Behind a granite beam, an arm on the moving microscope head carries the head's cable bands. Design the block under the arm that anchors these bands, their sockets and the earth lead.

Datum: the middle of the band clamp; x along the arm toward its free end, y along the head's travel, heights from the arm's underside.

- Arm: 10 mm thick, spans y -16 to 24 and ends at x 33.5. An M4 x 16 screw comes down through it at (21.5, 6), and a 4 mm dowel, 16 mm long, at (21.5, 18).
- Clamp, from below: 14 x 67 mm, M3 x 16 screws at x ±30, y 0, with 7 mm to enter the block.
- Three sockets, from below: M3 screws at (8.5, 17), (-6, 22) and (-20.5, 27), entering 5 mm.
- Earth ring, from below: M4 screw at (20.5, 25).
- Beam's back face: x -49.
- Tray floor: 114 mm down. The 4 mm thick bands must roll at 30 mm radius or more.

The bands weigh 1 to 2 N. Clean room, 20 ±1 °C, 20 a year.

Screws enter this piece from both sides, so I make it a plain solid block, 67 x 38 x 18 mm. It is milled from 6061-T6 and anodised, with the earthed faces masked. At 20 a year, pockets would cost machine time to save a few grams.

The length matches the clamp and puts the block's end level with the arm's. That leaves 15.5 mm to the beam. Along the travel it runs from the clamp's edge to 4 mm past the last socket screw.

The 18 mm height takes threads 10 mm deep from above and 8 to 11 mm deep from below. With 4 mm bands the loop's radius is (114 - 18 - 4) / 2 = 46 mm, over the 30 mm asked.

One M4 screw is enough for a load of 1 to 2 N. The dowel, 12 mm from it, keeps the block from turning when the bands pull sideways, and enters it by 6 mm. The earth screw has its own M4 thread through the block, apart from the screw that holds the block up.

CAD program (OpenSCAD, mm):

```openscad
// Y hanger. x and y start from the middle of the clamp; z = 0 is the block's
// underside, 18 mm below the arm's underside, and z points up.

$fn = 96;

BEAM_X = 490;
RAIL_SEAT = 1.5;
RUNNER_H = 10;
PLATE_T = 12;
PLATE_X = BEAM_X + RAIL_SEAT - RUNNER_H - PLATE_T;
ARM_Y = 93;
ARM = [PLATE_X, ARM_Y];
HANGER_HOLE = [161, 2];
HANGER_PIN = [161, 14];
CLAMP_L = 67;
CLAMP_W = 14;
BAND_LANES = [-8.5, 6, 20.5];
EARTH_LANE = -20.5;
SHELF_L = 31;
CLAMP_HOLES = [for (s = [-1, 1]) [s * 30, 0]];
Y_LOOP_X = 609;
Y_HANGER_H = 18;
Y_HANGER = [Y_LOOP_X, 89];
SOCKET_EYES = [for (i = [0 : 2]) [-BAND_LANES[i], 17 + 5 * i]];
EARTH = [-EARTH_LANE, 25];
eps = 0.01;


// Holes going up from z = 0.
module holes(points, d, depth) {
    for (p = points)
        translate([p[0], p[1], -eps])
            cylinder(d = d, h = depth + eps);
}


difference() {
    translate([-CLAMP_L / 2, -CLAMP_W / 2, 0])
        cube([CLAMP_L, SHELF_L + CLAMP_W / 2, Y_HANGER_H]);

    holes(SOCKET_EYES, 3, 8);
    holes([EARTH], 4, Y_HANGER_H + eps);
    holes(CLAMP_HOLES, 3, 11);

    // Screw and pin of the arm, from the top.
    translate([0, 0, Y_HANGER_H])
        mirror([0, 0, 1])
            holes([for (p = [HANGER_HOLE, HANGER_PIN]) ARM + p - Y_HANGER], 4, 10);
}
```
